- Job: carry the free ends of two rope drums in a walking robot's torso, and keep slack rope on them.
- Datum: the rear face of an upright motor bracket. The drum axes stand square to it, 36 mm apart at one height.
- Drums: 35 mm over the rims, which lie 0.5 to 8.5 mm behind the datum. Each ends in a 24 mm bearing, 5 mm wide, 9 to 14 mm behind it. The bearings are already pressed on the drums.
- The bracket has a 4.5 mm hole 41 mm to either side of the middle, at axis height.
- The torso floor lies 18 mm below the axes.
- The torso's back plate lies 16 mm behind the datum. From 8 mm behind the datum on, two ears of the battery tray reach down to 21 mm above the axes.
- Each 2 mm rope leaves straight down on the outer side, 15 mm from its axis, pulling up to 800 N. Its 4.8 mm end ball must go in with the drum in place.
- Dry, indoors. Four a year.

The gearhead shafts already locate the drums, so this part must follow them and not force them. The bearing seats are 24.02 mm, in which the outer rings slide. The two M4 threads meet 4.5 mm holes in the bracket, so the part settles on the bearings before the screws are tightened. Lengthwise it mustn't force them either: the shoulders of 5 mm deep seats would lie just where the bearings end, and the screws would press a drum that sits 0.1 mm too far back on its gearhead. So the seats are 5.3 mm deep, which leaves 0.3 mm of end play, and a 0.7 mm lip behind it.

It is milled from 6061 in one piece, 93 mm wide and 15 mm deep. Both rooms and both seats are cut from the same side, which keeps the seats parallel. On a 24 x 5 mm bearing even the full 800 N presses only 7 MPa, so a stronger alloy gains nothing.

Each drum turns in a round room of 18.2 mm radius. That is 0.7 mm off the rim, less than the rope's 2 mm, so slack rope can't climb out. The wall over the drums is 2.5 mm. The lower edge stands 0.5 mm off the floor, which closes the rooms below. The lower outer corners are cut open, where the ropes leave and the balls go in.

The model, in build123d:

```python
"""Drum support. Stands on the bracket's back at z = 0; its screws have play, so that it settles on the drums' bearings before they are drawn up.
With the floor its walls keep slack ropes on the drums. A ball is put in through a lower corner, with the drum turned past the end of its swing."""

from collections import namedtuple
from math import acos, atan2, cos, dist, radians, sin, tan
from build123d import *

LEAD = 0.4  # lead-in of seats, bores and shaft ends
BEARING_GRIP = 0.01  # interference of pressed bearings; not used here, where they slide
SLIP = 0.02  # play of the sliding bearings, added to their seats
Bearing = namedtuple("Bearing", "bore outside width split grip", defaults=[BEARING_GRIP])
DRUM_BEARING = Bearing(15, 24, 5, 17.9, -SLIP)
DRUM_FLOAT = 0.3  # end play of the drums' bearings, so that the screws press no drum on its gearhead
FLOOR_Z = 14
FLOOR_T = 6
ANKLE_MOTOR = (18, 66, 38)
SUPPORT_T, SUPPORT_SCREW, SUPPORT_FOOT, SUPPORT_WALL = 6, 41, 11, 2.5  # houses both ankle drums and carries their far ends
ROPE = 2
DRUM_D = 30
PULLEY_D = 60
RIM = 8
RIM_RISE = 2.5
KEEPER_GAP = 0.7
GAP = 0.5
DRUM_ROOM, PULLEY_ROOM = (d / 2 + RIM_RISE + KEEPER_GAP for d in (DRUM_D, PULLEY_D))


def on(point, normal, x=None):
    """A place on a face: z leaves the face at the point."""
    return Plane(origin=point, z_dir=normal, x_dir=x).location


def both(*points):
    """The points and their mirror images in x."""
    return [(s * p[0], *p[1:]) for s in (1, -1) for p in points]


Z = Vector(0, 0, 1)
Hub = namedtuple("Hub", "x y r")


def Outline(*nodes, mode=Mode.ADD):
    """A closed outline, anticlockwise, through corners (x, y), rounded corners (x, y, r) and round each Hub."""
    points = []
    for k, node in enumerate(nodes):
        if isinstance(node, Hub):
            ends = [(nodes[k - 1], 1), (nodes[(k + 1) % len(nodes)], -1)]
            a, b = (atan2(p[1] - node.y, p[0] - node.x) + s * acos(node.r / dist(p[:2], node[:2])) for p, s in ends)
            arc = [Vector(node.x + node.r * cos(t), node.y + node.r * sin(t)) for t in (a, a + (b - a) % radians(360) / 2, b)]
            points.append((arc, 0))
        else:
            points.append(([Vector(*node[:2])], node[2] if len(node) > 2 else 0))
    runs = []
    for k, (run, r) in enumerate(points):
        if r:
            u, v = (points[k - 1][0][-1] - run[0]).normalized(), (points[(k + 1) % len(points)][0][0] - run[0]).normalized()
            half = acos(u.dot(v)) / 2
            run = [run[0] + u * (r / tan(half)), run[0] + (u + v).normalized() * (r / sin(half) - r), run[0] + v * (r / tan(half))]
        runs.append(run)
    edges = [Edge.make_three_point_arc(*run) for run in runs if len(run) == 3]
    edges += [Edge.make_line(a[-1], b[0]) for a, b in zip(runs, runs[1:] + runs[:1]) if (a[-1] - b[0]).length > 1e-6]
    return BaseSketchObject(Face(Wire(edges)), mode=mode)


def symmetric(*nodes):
    """The nodes of the right half, bottom to top, and their mirror images."""
    return [*nodes, *(Hub(-n.x, n.y, n.r) if isinstance(n, Hub) else (-n[0], *n[1:]) for n in reversed(nodes) if n[0])]


def Window(x0, x1, y0, y1, r=0, mode=Mode.SUBTRACT):
    """A rectangle between two widths and two heights."""
    (x0, x1), (y0, y1) = sorted((x0, x1)), sorted((y0, y1))
    return Outline((x0, y0, r), (x1, y0, r), (x1, y1, r), (x0, y1, r), mode=mode)


def Turned(*section, mode=Mode.ADD):
    """A half section (radius, z) revolved about z."""
    points = [(r, 0, z) for k, (r, z) in enumerate(section) if dist((r, z), section[k - 1]) > 1e-6]
    return BasePartObject(Solid.revolve(Face(Wire.make_polygon(points)), 360, Axis.Z), mode=mode)


def Bore(*steps, lead=0, point=False, above=0):
    """A hole down from z = 0 in steps (diameter, depth), with a 90 degree lead-in, and a drill's point if it is blind."""
    r = steps[0][0] / 2
    section, top = [(0, above), (r + lead, above), (r + lead, 0)], lead
    for d, depth in steps:
        section += [(d / 2, -top), (d / 2, -depth)]
        top = depth
    return Turned(*section, (0, -top - point * steps[-1][0] / 2 / tan(radians(59))), mode=Mode.SUBTRACT)


def seat_size(bearing):
    return round(bearing.outside - bearing.grip, 2)


def Seat(bearing, through):
    """A bored seat whose shoulder bears on the outer ring only."""
    return Bore((seat_size(bearing), bearing.width), (round(bearing.outside + bearing.split) // 2, through), lead=LEAD)


SUPPORT_RISE = RIM + 2 * GAP


def run(link, *points, by=(0, 0, 0)):
    """Not used for this part."""
    return [(link, Vector(p) + Vector(by)) for p in points]


x, foot, top = ANKLE_MOTOR[0], FLOOR_Z + FLOOR_T + GAP - ANKLE_MOTOR[2], DRUM_ROOM + SUPPORT_WALL
with BuildPart() as support:
    with BuildSketch():
        Outline(*symmetric((x + 2, foot, 6), (x + DRUM_D / 2 + ROPE, -SUPPORT_FOOT / 2 - GAP, 6), Hub(SUPPORT_SCREW, 0, SUPPORT_FOOT / 2), (x + DRUM_BEARING.outside / 2, top, x)))
    extrude(amount=SUPPORT_RISE + SUPPORT_T)
    with BuildSketch():
        with Locations(*both((x, 0))):
            Circle(DRUM_ROOM)
            Window(-x / 2, x / 2, -top, 0, mode=Mode.ADD)
        Rectangle(x / 2, x)
    extrude(amount=SUPPORT_RISE, mode=Mode.SUBTRACT)
    with Locations(*[on(p, -Z) for p in both((x, 0, SUPPORT_RISE))]):
        Seat(DRUM_BEARING._replace(width=DRUM_BEARING.width + DRUM_FLOAT), SUPPORT_T)
    with Locations(*[on(p, -Z) for p in both((SUPPORT_SCREW, 0, 0))]):
        Bore((4, SUPPORT_RISE + SUPPORT_T))

result = support.part
```
